A quadcopter's tubular arms are held between two flat centre plates. Design the piece that grips an arm at one station; each arm has two.
- Datum: the arm's axis. The plates' inner faces lie 16 mm above and below it.
- Both plates have 3.4 mm holes 14 mm to either side of the axis, for M3.
- The arm is 22 mm outside. It slides in endways while only the lower plate is fitted, and is gripped from above once the upper plate is on.
- At the inner station a 3 mm dowel pin rises through the lower plate into a notch in the arm, 0.55 mm to one side of the axis. One design serves both stations.
- A hard landing puts about 250 N across the arm here.
- 96 a year.

The arm must slide first and be gripped later, so I make a one-piece collar with a slit on one side. A two-part clamp would leave a loose half to hold while the arm goes in. It is milled from 6061 aluminium, 35 x 32 mm and 6 mm thick; 250 N over 22 x 6 mm presses on the bore with only 2 MPa.

The 22.05 mm bore leaves 0.05 mm of play for sliding. The bolt passes a clearance hole in the upper jaw, crosses the 2 mm slit and threads into the lower jaw. That thread runs right through to the lower face, so the plate's screw uses it from below. The other side has 8 mm threads from both faces.

Under the upper plate a relief, 20 mm long and 3 mm deep, thins the ring above the bore from 5 to 2 mm, so that the jaw can flex. This is the weakest place, for a landing lifts the arm's far end and presses the arm up against the ring at the outer station. As a 20 mm beam with free ends and the load spread along it, the ring bears 250 x 20 / 8 = 625 N mm on a section modulus of 6 x 2² / 6 = 4 mm³: about 160 MPa, where 6061-T6 yields at about 275 MPa. The bolt's pull comes on top, so it is tightened only until the arm is held fast. So light a pull would let it shake loose in flight and free the arm, so the bolt needs thread lock. The pin hole is 2.98 mm, a press fit, and every collar has it, which keeps all eight alike.

CAD program (build123d, mm):

```python
"""Arm clamp. A slit collar; the arm runs along z and the plates lie on y = -DECK_GAP and DECK_GAP. The bolt on +x draws it shut."""

from math import radians, sin
from build123d import *

CANT = 3  # each motor is rolled about its arm, so that its thrust helps its drag torque in yaw
DECK_GAP = 16  # centre line to each centre plate
EAR_HALF = 17.5
TUBE_D = 22
TUBE_WALL = 0.8
CLAMP_T = 6
CLAMP_BOLT = 14
CLAMP_BORE = TUBE_D + 0.05
CLAMP_SLIT = 2
CLAMP_THREAD = 8
CLAMP_RELIEF = (20, 3)
ROOT_PIN_Y = round((TUBE_D - TUBE_WALL) / 2 * sin(radians(CANT)), 2)
M3 = 3
M3_CLEAR = 3.4
DOWEL_D = 3
DOWEL_SEAT_D = DOWEL_D - 0.02
UP = (Align.CENTER, Align.CENTER, Align.MIN)


def block(x0, x1, y0, y1, z0, z1):
    """A box between those faces."""
    return Solid.make_box(x1 - x0, y1 - y0, z1 - z0, Plane((x0, y0, z0)))


def arm_clamp_blank():
    """The clamp's outside, with a relief under the upper plate that lets its jaw flex."""
    length, deep = CLAMP_RELIEF
    with BuildSketch() as outline:
        RectangleRounded(2 * EAR_HALF, 2 * DECK_GAP, 0.8)
        with Locations((0, DECK_GAP - deep + 4)):
            SlotOverall(length, 8, mode=Mode.SUBTRACT)
    return outline.sketch


outline = arm_clamp_blank()
with BuildPart() as clamp:
    extrude(outline, CLAMP_T / 2, both=True)
    Cylinder(CLAMP_BORE / 2, CLAMP_T, mode=Mode.SUBTRACT)
    add(block(0, EAR_HALF, -CLAMP_SLIT / 2, CLAMP_SLIT / 2, -CLAMP_T, CLAMP_T), mode=Mode.SUBTRACT)
    for x, side, d, depth in ((CLAMP_BOLT, 1, M3_CLEAR, DECK_GAP), (CLAMP_BOLT, -1, M3, DECK_GAP), (ROOT_PIN_Y, -1, DOWEL_SEAT_D, DECK_GAP),
                              *((-CLAMP_BOLT, side, d, depth) for side in (-1, 1) for d, depth in ((M3, CLAMP_THREAD), (2.5, CLAMP_THREAD + 2)))):
        with Locations(Pos(x, side * DECK_GAP, 0) * Rot(side * 90, 0, 0)):
            Cylinder(d / 2, depth, align=UP, mode=Mode.SUBTRACT)

result = clamp.part
```
